This wall closes the drive side of a chip conveyor's 60 degree incline and carries one end of the head shaft; places are given as distance up the incline from its lower end and depth below its rim. The trough is 235 deep; the hood's 3 mm covers end at 1900 up, and its level outlet runs from (1470, 306) to (1553, 449); the 40 mm shaft, already fitted with 152 mm sprockets, comes in from the upper end and is adjusted between 1728 and 1793 at depth 137.5, on a slide held by M12 studs at 1698 and 1788, depths 49.5 and 225.5. M8 bolts hold wiper rods at (1590, 345) and (1625, 303), a socket spanner must reach scraper bolts at (1520, 74.5), an M18 sensor looks in at (424, 74.5), four M5 cable clips sit outside, and a jam sends 7.4 kN down the wall; coolant wets the inside, and 60 are made a year.

The sprockets are far larger than any sensible shaft hole, so the shaft can't be threaded through a closed bore. A 44 mm slot, open at the upper end, lets the whole assembly drop in and leaves 2 mm on each side of the 40 mm shaft over its full adjustment.

I cut trough side and head cheek as one plate, so no seam crosses the place where the bearing sits. S235, 5 mm thick, is ample in the plane of the wall: 7,400 N / (215 x 5 mm) = 6.9 MPa at the sensor's hole. It welds easily to the floor and hood, and is painted afterwards.

All openings come from the same laser program: 12.2 mm for the studs, 9 mm for the wiper bolts, 32 mm for the spanner and 20 mm for the sensor. The clip holes are tapped M5.

The part in FreeCAD (millimetres):

```python
"""Drive side wall."""

import FreeCAD as App
import Part
from FreeCAD import Vector
from math import cos, pi, radians, sin, tan

FOOT_Z, SLIDE_IN_H = 80, 400  # the conveyor's foot is 80 over the floor, and its level trough's rim 400 higher
RIM_Z = FOOT_Z + SLIDE_IN_H
DEPTH = 235
WALL_T = 5
BEND_Y, BEND_R, SLOPE = 4580, 400, 60
COS, SIN = cos(radians(SLOPE)), sin(radians(SLOPE))
INCLINE_Y, INCLINE_Z = BEND_Y + BEND_R * SIN, RIM_Z + BEND_R * (1 - COS)
DISCHARGE_Z = 1800
PITCH = 63
TEETH = 6
CHAIN_R = PITCH / 2 / sin(pi / TEETH)
AXIS_DEPTH = 137.5
HEAD_AT = 1758
HOOD_FROM = 1470
HOOD_TO = 1900
HOOD_HIGH = 25
HOOD_BACK_Y = 6092
HOOD_LOW = round((DISCHARGE_Z - INCLINE_Z - HOOD_FROM * SIN) / COS)
HOOD_Z, COVER_T, HEAD_T, HEAD_LIP = 2290, 3, 6, 55
HEAD_FROM = HOOD_FROM + 2 * COVER_T + 1
TAKE_UP, SHAFT_SLOT = (-30, 35), 44  # more than a pitch in all, so that a worn chain can lose two links
SERVICE_AT, SERVICE_D = (1520, CHAIN_R - AXIS_DEPTH), 32  # where the scrapers' bolts pass the walls, in their socket spanner
SLIDE_STUDS = [(n, h) for n in (-60, 30) for h in (-88, 88)]
STUD_HOLE = 12.2
WIPER_PIVOT = (1590, -345)
WIPER_STOP_R = 55
WIPER_STOP_ANGLE = 50
BOX_SCREW = 5
RUN_SENSOR = (424, CHAIN_R - AXIS_DEPTH)
CLIP_PITCH = 190
WALL_CLIPS = [(1360 - CLIP_PITCH * k, -24) for k in range(2)]
DROP_Y = 5406
WALL_DROP = (1440, 1240)


def polar(r, angle, at=(0, 0)):
    return at[0] + r * cos(radians(angle)), at[1] + r * sin(radians(angle))


def shifted(a, b):
    return a[0] + b[0], a[1] + b[1]


def to_incline(y, z):
    return (y - INCLINE_Y) * COS + (z - INCLINE_Z) * SIN, (z - INCLINE_Z) * COS - (y - INCLINE_Y) * SIN


def hood_back(along, y=HOOD_BACK_Y):
    """Where a line square to the incline meets the hood's upright back."""
    return along, (INCLINE_Y + along * COS - y) / SIN


def hood_top(under, along=None, high=HOOD_HIGH):
    """Where a level so far under the hood's top meets its front, or its chamfer."""
    rise = HOOD_Z - under - INCLINE_Z
    return (along, (rise - along * SIN) / COS) if along else ((rise - high * COS) / SIN, high)


def on_wall(point):
    """A point (along, up) on the wall's low face."""
    return Vector(-WALL_T / 2, point[0], point[1])


def outline(*corners):
    """A polygon; a third number rounds that corner."""
    points = [on_wall(c) for c in corners]
    arcs, ends = [], []
    for i, corner in enumerate(corners):
        p = points[i]
        if len(corner) == 2:
            arcs.append([])
            ends.append((p, p))
            continue
        radius = corner[2]
        back = (points[i - 1] - p).normalize()
        ahead = (points[(i + 1) % len(points)] - p).normalize()
        half = back.getAngle(ahead) / 2
        inward = (back + ahead).normalize()
        start, end = p + back * (radius / tan(half)), p + ahead * (radius / tan(half))
        middle = p + inward * (radius / sin(half) - radius)
        arcs.append([Part.Arc(start, middle, end).toShape()])
        ends.append((start, end))
    edges = []
    for arc, a, b in zip(arcs, ends, ends[1:] + ends[:1]):
        edges += arc + [Part.LineSegment(a[1], b[0]).toShape()]
    return Part.Face(Part.Wire(edges))


def holes(points, d):
    """Round holes through the wall."""
    return [Part.makeCylinder(d / 2, WALL_T, on_wall(p), Vector(1, 0, 0)) for p in points]


def shaft_slot():
    """The head shaft's slot, open at the top."""
    start, r = HEAD_AT + TAKE_UP[0], SHAFT_SLOT / 2
    high, low = on_wall((start, r - AXIS_DEPTH)), on_wall((start, -r - AXIS_DEPTH))
    arc = Part.Arc(high, on_wall((start - r, -AXIS_DEPTH)), low).toShape()
    sides = Part.makePolygon([low, on_wall((HOOD_TO, -r - AXIS_DEPTH)), on_wall((HOOD_TO, r - AXIS_DEPTH)), high])
    return Part.Face(Part.Wire([arc] + sides.Edges)).extrude(Vector(WALL_T, 0, 0))


def make_incline_wall():
    """It widens into the head's cheek. The head shaft drops into a slot from the top."""
    top = HOOD_TO - COVER_T
    step = polar(HEAD_LIP + 1, -SLOPE, hood_top(COVER_T))
    profile = outline((0, 0), (0, -DEPTH), (HOOD_FROM, -DEPTH), (HOOD_FROM, HOOD_LOW), to_incline(HOOD_BACK_Y, DISCHARGE_Z), (*hood_back(top), 6),
                      (*hood_top(COVER_T, top), 6), step, polar(HEAD_T, -SLOPE - 90, step), (*hood_top(COVER_T + HEAD_T, high=HOOD_HIGH - HEAD_T), 10),
                      (HEAD_FROM, HOOD_HIGH - HEAD_T), (HEAD_FROM, 0))
    wall = profile.extrude(Vector(WALL_T, 0, 0)).cut(shaft_slot())
    return wall.cut(holes(WIPER_RODS, 9)
                    + holes([SERVICE_AT], SERVICE_D)
                    + holes([shifted((HEAD_AT, -AXIS_DEPTH), p) for p in SLIDE_STUDS], STUD_HOLE))


WIPER_RODS = [WIPER_PIVOT, polar(WIPER_STOP_R, WIPER_STOP_ANGLE, WIPER_PIVOT)]

wall = make_incline_wall()
wall = wall.cut(holes([RUN_SENSOR], 20)
                + holes(WALL_CLIPS + [to_incline(DROP_Y, z) for z in WALL_DROP], BOX_SCREW))

result = wall
Part.show(result)
```
